At each front corner of a robot vacuum, a turning side brush sweeps dirt from walls inward. This part carries its bristles.

- Axis upright. Heights are from the floor.
- Drive: a square stub of 5.6 mm points down, from a shoulder at 12.8 mm to its end at 9.3 mm. The end takes a 2.2 mm thread-forming screw with a head 4.2 mm across and 1.8 mm high.
- The robot's underside is at 12 mm, with a pocket 21 mm across and 3 mm deep round the axis.
- Bristles: bought nylon bundles, 2.8 mm thick and 68 mm long.
- The robot's rim passes 34 mm from the axis. The tips must sweep at least 20 mm beyond it and press on the floor.
- Torque: 0.025 N m running, 0.1 N m when jammed.
- The robot crosses sills 8 mm high, from any direction. Hair and grit are constant.
- 120,000 a year; users replace worn ones.

The bundles must not pull out, so the hub is moulded round them. PA6 is tough enough for knocks on sills.

Two opposite arms are the fewest that balance. Each holds 9 mm of its bundle in a round sleeve 4.8 mm thick, and is raked 12° downward. Unbent, the tips would end about 6 mm below the floor, so they are pressed onto it and trail. The mould's parting face slopes with the rake, and the bundles lie straight in its grooves. Ends square to the rake would overhang above the parting face by 2.4 × sin 12° = 0.5 mm, and lock the upper mould half as it lifts. So the upper half of each end leans 1° inward from plumb. That shortens the sleeve's top by 2.4 × tan 13° = 0.6 mm; along its axis it still holds 9 mm.

The square socket has 0.1 mm of play on each side and is 3.5 mm deep. In a jam, 100 N mm on four faces with a lever of about 1.9 mm gives 13 N a face, or roughly 1.3 MPa. A ring groove round the socket keeps the section from becoming one thick lump.

The screw head sits in a recess 1.9 mm deep. Round it the underside rises outward as a 45° cone, which rides up on a sill. The sleeves' blunt ends hang to about 5 mm, so crossing a sill end-on is to be tested.

The part in CadQuery (millimetres):

```python
"""Brush hub. Its arms are raked down. Its underside is a cone round the sunk screw, and rides up over a sill."""

import math
import cadquery as cq

DRAFT = 0.6
SMALL_CLEAR = 2.4
TUFT_Z = 9.3
TUFT_D = 2.8
BRUSH_ARM = 9
TUFT_ROOT = 9
TUFT_RAKE = 12
END_LEAN = 1  # of the sleeves' ends above the parting face, inward from plumb
TUFT_ANGLES = (0, 180)
BRUSH_SQUARE = 5.6
BRUSH_HUB_Z = (7.5, 12.8)
BRUSH_HUB_D = 18


def lean(angle):
    return math.tan(math.radians(angle))


def turned(points):
    """A profile in radius and height, turned about z."""
    return cq.Workplane("XZ").polyline(points).close().revolve(360, (0, 0, 0), (0, 1, 0))


def arms(tool):
    """The tool of one arm, at every arm."""
    first, *others = [tool.rotate((0, 0, 0), (0, 0, 1), a) for a in TUFT_ANGLES]
    for other in others:
        first = first.add(other)
    return first.combine()


RAKE = cq.Plane((TUFT_ROOT, 0, TUFT_Z), (0, 1, 0), (1, 0, -lean(TUFT_RAKE)))  # z runs out along an arm

(low, high), half, r = BRUSH_HUB_Z, BRUSH_SQUARE / 2 + 0.1, BRUSH_HUB_D / 2
floor = low + 1.8
draw = (high - floor) * lean(DRAFT)

sleeve = cq.Workplane(RAKE).workplane(offset=-2.6).circle(4.8 / 2).extrude(2.6 + BRUSH_ARM)
tuft = cq.Workplane(RAKE).circle(TUFT_D / 2).extrude(BRUSH_ARM)
end = (
    cq.Workplane(RAKE)
    .workplane(offset=BRUSH_ARM)
    .transformed(rotate=(-TUFT_RAKE - END_LEAN, 0, 0))
    .circle(6 / 2)
    .extrude(1)
)
square = cq.Workplane("XY", origin=(0, 0, high)).rect(2 * half, 2 * half).extrude(floor - high, taper=DRAFT)
screw = cq.Workplane("XY", origin=(0, 0, low)).circle(SMALL_CLEAR / 2).extrude(high - low)
groove = turned([(10.4 / 2, high), (14.4 / 2, high), (14.4 / 2 - draw, floor), (10.4 / 2 + draw, floor)])

hub = (
    turned([(0, low), (4.2, low), (4.4, low - 1.9), (5.6, low - 1.9), (r, TUFT_Z - 0.3), (r, TUFT_Z), (r - 0.3, high), (0, high)])
    .union(arms(sleeve))
    .cut(square)
    .cut(screw)
    .cut(groove)
    .cut(arms(tuft))
    .cut(arms(end))  # frees the upper mould half
)

result = hub
```
